Front, floor and back of the control box in a lifter's tubular frame. It holds about 5 kg, with either x or y vertical. 300 a year.

Datum: centre of the opening, level with the tubes' underside; x across, y to the back, z up.
- Opening 306 (x) x 290 mm (y), with 4.2 mm weld beads in its corners. Tubes 50 mm wide bound it in x.
- Side walls, 1.5 mm sheet, stand on the floor between front and back, with their outer faces at x = ±149, and are welded to the tray. Their top flanges turn 16 mm inwards.
- Lid underside: z = 113.5 at the back, 72.5 at the front; one M4 lid screw at (0, 134).
- Board posts, M3, self-clinching: x = 0, ±90; y = -77, -133.
- Battery screws, M6: (±44, 47).
- Pump feet, M3: (81.3, -20.3), (117.3, -20.3), (81.3, 31.2), (124.1, 31.2).
- M5 screws: (-93, 92), (-67, 118), (-106, 29), (-54, -23), (-21, -48), (11, -48).
- A 58 mm filter bowl unscrews downwards at (-80, 3).

One folded sheet gives three walls without a seam at the floor, where the weight sits. It is 1.5 mm DC01, laser-cut with every hole in place, then bent. At 300 a year this needs no press tool.

The tray is 298 x 286 mm, which leaves 4 mm a side in x and 2 mm in y. Its corners then pass the weld beads as it is pushed up from below.

The floor extends 25 mm beyond each end, over a length of 180 mm. These laps reach 21 mm under the tubes and are welded there, so the frame carries the box directly.

The front wall is 73 mm high and the back 115 mm, to suit the sloping lid. The back has a 16 mm flange turned inwards for the lid screw's nut.

A 60 mm opening lets the filter bowl out without opening the box. The flat blank is brushed on both faces, which breaks its edges by 0.3 mm for hands. The model shows this on the outline, but not on the back flange or the holes.

The model, in CadQuery:

```python
"""Box tray. Front wall, floor and back wall. z = 0 is the underside of the floor, 1.5 mm below the brief's datum."""

import math
import cadquery as cq

TUBE = 50
WELD_LEG = 4.2  # a3 fillets, in the corners of the opening
PITCH_Y = 340
CROSS_X = 178
CROSS_LENGTH = PITCH_Y - TUBE
BOSS_Y = 105
SHEET, BEND_R = 1.5, 1.5
FOLD = SHEET + BEND_R
EDGE_BREAK = 0.3  # lid and tray are too large to tumble: their flat blanks are brushed on both faces
BOX_PLAY_Y = 2
BOX_PLAY_X = math.ceil(WELD_LEG + 1.5 - BOX_PLAY_Y)  # its corners pass the fillets in the corners of the frame by 1.3
BOX_W, BOX_L = 2 * CROSS_X - TUBE - 2 * BOX_PLAY_X, CROSS_LENGTH - 2 * BOX_PLAY_Y
BOX_H = 116.5
LAP, LAP_LENGTH = 25, 180  # the floor laps under the cross members and is welded there
FRONT_H, BACK_H = 73, BOX_H - SHEET
FLANGE = 16
RELIEF = 1.5
BACK_FLANGE_X = BOX_W / 2 - FLANGE - RELIEF
SCREW_EDGE = 9
SCREW_BACK = BOX_L / 2 - SCREW_EDGE
CLINCH_M4 = 5.4
CLINCH_M6 = 8.7
STANDOFF_D = 4.2
M3_HOLE = 3.6
M5_HOLE = 5.8
FEED_Y = -48
VALVE_X = -80
VALVE_SCREWS = (0, 26)
FILTER_Y = 3
FILTER_SCREWS = 52
BOWL_D = 58
MANIFOLD_X = -5
MANIFOLD_SCREWS = (-16, 16)
PUMP_AT = (58, -15)
PUMP_FEET = ((-5.3, -23.3), (-5.3, -59.3), (46.2, -23.3), (46.2, -66.1))
BATTERY_Y = 47
CLAMP_SCREW_X = 44
BOARD_AT = (0, -105)
BOARD_HOLES = (90, 56, 3, 2)


def on_pump(x, y):
    """A point of the pump, which is turned by 90 degrees, on the floor."""
    return PUMP_AT[0] - y, PUMP_AT[1] + x


dx, dy, nx, ny = BOARD_HOLES
STANDOFFS = [(BOARD_AT[0] + (i - (nx - 1) / 2) * dx, BOARD_AT[1] + (j - (ny - 1) / 2) * dy) for i in range(nx) for j in range(ny)]
BOBBINS = [on_pump(*foot) for foot in PUMP_FEET]
CLAMP_SCREWS = [(side * CLAMP_SCREW_X, BATTERY_Y) for side in (-1, 1)]
VALVE_HOLES = [(side * VALVE_SCREWS[1] / 2, side * VALVE_SCREWS[1] / 2) for side in (-1, 1)]
FILTER_HOLES = [(side * FILTER_SCREWS / 2, -side * FILTER_SCREWS / 2) for side in (-1, 1)]
FLOOR_SCREWS = [*[(VALVE_X + x, BOSS_Y + y) for x, y in VALVE_HOLES], *[(VALVE_X + x, FILTER_Y + y) for x, y in FILTER_HOLES],
                *[(MANIFOLD_X + x, FEED_Y) for x in MANIFOLD_SCREWS]]
FLOOR_HOLES = {STANDOFF_D: STANDOFFS, M3_HOLE: BOBBINS, CLINCH_M6: CLAMP_SCREWS, M5_HOLE: FLOOR_SCREWS, BOWL_D + 2: [(VALVE_X, FILTER_Y)]}
WEB_H = BACK_H - FOLD  # where the back flange starts to bend


def cut_edges(sheet):
    """Where the faces of a sheet that is folded along x meet its cut rim."""
    bends = sheet.faces("%CYLINDER").edges("|X").vals()
    return sheet.edges().filter(lambda e: abs(e.Length() - SHEET) > 1e-6 and not any(e.isSame(b) for b in bends))


half = BOX_L / 2
tray = (
    cq.Workplane("YZ", origin=(-BOX_W / 2, 0, 0))
    .moveTo(-half, FRONT_H)
    .lineTo(-half, FOLD)
    .tangentArcPoint((-half + FOLD, 0), relative=False)
    .lineTo(half - FOLD, 0)
    .tangentArcPoint((half, FOLD), relative=False)
    .lineTo(half, BACK_H)
    .lineTo(half - SHEET, BACK_H)
    .lineTo(half - SHEET, FOLD)
    .tangentArcPoint((half - FOLD, SHEET), relative=False)
    .lineTo(-half + FOLD, SHEET)
    .tangentArcPoint((-half + SHEET, FOLD), relative=False)
    .lineTo(-half + SHEET, FRONT_H)
    .close()
    .extrude(BOX_W)
)
laps = (
    cq.Workplane("XY")
    .box(BOX_W + 2 * LAP, LAP_LENGTH, SHEET, centered=(True, True, False))
    .edges("|Z")
    .fillet(FOLD)
)
tray = cut_edges(tray.union(laps)).chamfer(EDGE_BREAK)

tray = tray.cut(
    cq.Workplane("XY", origin=(0, half, WEB_H - RELIEF))
    .box(2 * (BACK_FLANGE_X + RELIEF), FLANGE, FLANGE, centered=(True, True, False))
)
back_flange = (
    cq.Workplane("YZ", origin=(-BACK_FLANGE_X, 0, 0))
    .moveTo(half, WEB_H - RELIEF)
    .lineTo(half, WEB_H)
    .tangentArcPoint((half - FOLD, BACK_H), relative=False)
    .lineTo(half - FLANGE, BACK_H)
    .lineTo(half - FLANGE, BACK_H - SHEET)
    .lineTo(half - FOLD, BACK_H - SHEET)
    .tangentArcPoint((half - SHEET, WEB_H), relative=False)
    .lineTo(half - SHEET, WEB_H - RELIEF)
    .close()
    .extrude(2 * BACK_FLANGE_X)
)
tray = tray.union(back_flange)

for d, places in FLOOR_HOLES.items():
    tray = tray.cut(cq.Workplane("XY").pushPoints(places).circle(d / 2).extrude(FOLD))
tray = tray.cut(cq.Workplane("XY", origin=(0, SCREW_BACK, BACK_H)).circle(CLINCH_M4 / 2).extrude(-FOLD))

result = tray
```
